The robot pulls itself up to a rung on two of these. Each slides vertically in a guide head made for a 25 mm round, and carries a hook on top, a toothed rack on its back and a stop at its foot.

Heights count from the lower end. The upper end is at 830 mm. Rack screws, M4, pass from front to back at 42, 219, 396, 573 and 750 mm; the lowest also holds the stop, which plugs into the end and is made to suit. Two M5 bolts hold the hook's tang from side to side, at 798 and 816 mm.

Worst case: 1,300 N at the rung, 38 mm behind the axis and leaning 21° to the rear, with the rung 488 mm above the guide and a rack screw just at the guide. Four a year. Every gram counts.

Bending governs here. The side pull is 1,300 x sin 21° = 470 N at 488 mm. The upright part, 1,210 N at 38 mm, works against it. That leaves 183 N·m where the mast leaves its guide.

A tube puts its metal where bending needs it, and leaves room inside for the hook's tang and the foot. With 25 mm outside and a 3 mm wall, less the two 4.5 mm screw holes in the most stressed fibres, the section modulus is 761 mm³. The stress is 241 MPa. 6061-T6 yields near 276, which is too close for a part that may hold the whole robot; 7075-T6 yields near 500.

The tube is sawn to 830 mm and cross-drilled, and weighs about 0.48 kg. The rack's holes are 4.5 mm, so five screws find their threads easily. The hook's are 5.2 mm, close on M5, so that the hook doesn't rock.

The model, in build123d:

```python
"""Mast."""

from functools import cache
from build123d import *

ORIGIN = (0, 0)
HOLE = 5.2
M4_HOLE = 4.5
MODULE = 1.5
FRAME_X = 410
TUBE = 25
END_X = FRAME_X - TUBE / 2
MAST_D = 25
MAST_WALL = 3
MAST_Z = 70
MAST_L = 830
RACK_H = 14
RACK_PINION = 20
LIFT_SHAFT = (-END_X, 786)
MAST_X = LIFT_SHAFT[0] + MODULE * RACK_PINION / 2 + RACK_H - MODULE + MAST_D / 2
RACK_SCREWS_Z = range(112, 830, 177)
TANG_BOLTS = [(MAST_X, 868), (MAST_X, 886)]


def rod(diameter, start, end, at=ORIGIN, mode=Mode.ADD):
    with Locations((*at, (start + end) / 2)):
        Cylinder(diameter / 2, abs(end - start), mode=mode)


@cache
def make_mast():
    with BuildPart() as mast:
        rod(MAST_D, 0, MAST_L)
        rod(MAST_D - 2 * MAST_WALL, 0, MAST_L, mode=Mode.SUBTRACT)
        with Locations(*[(0, 0, z - MAST_Z) for z in RACK_SCREWS_Z]):
            Cylinder(M4_HOLE / 2, MAST_D + 2, rotation=(0, 90, 0), mode=Mode.SUBTRACT)
        with Locations(*[(0, 0, z - MAST_Z) for _, z in TANG_BOLTS]):
            Cylinder(HOLE / 2, MAST_D + 2, rotation=(90, 0, 0), mode=Mode.SUBTRACT)
    return mast.part


result = make_mast()
```
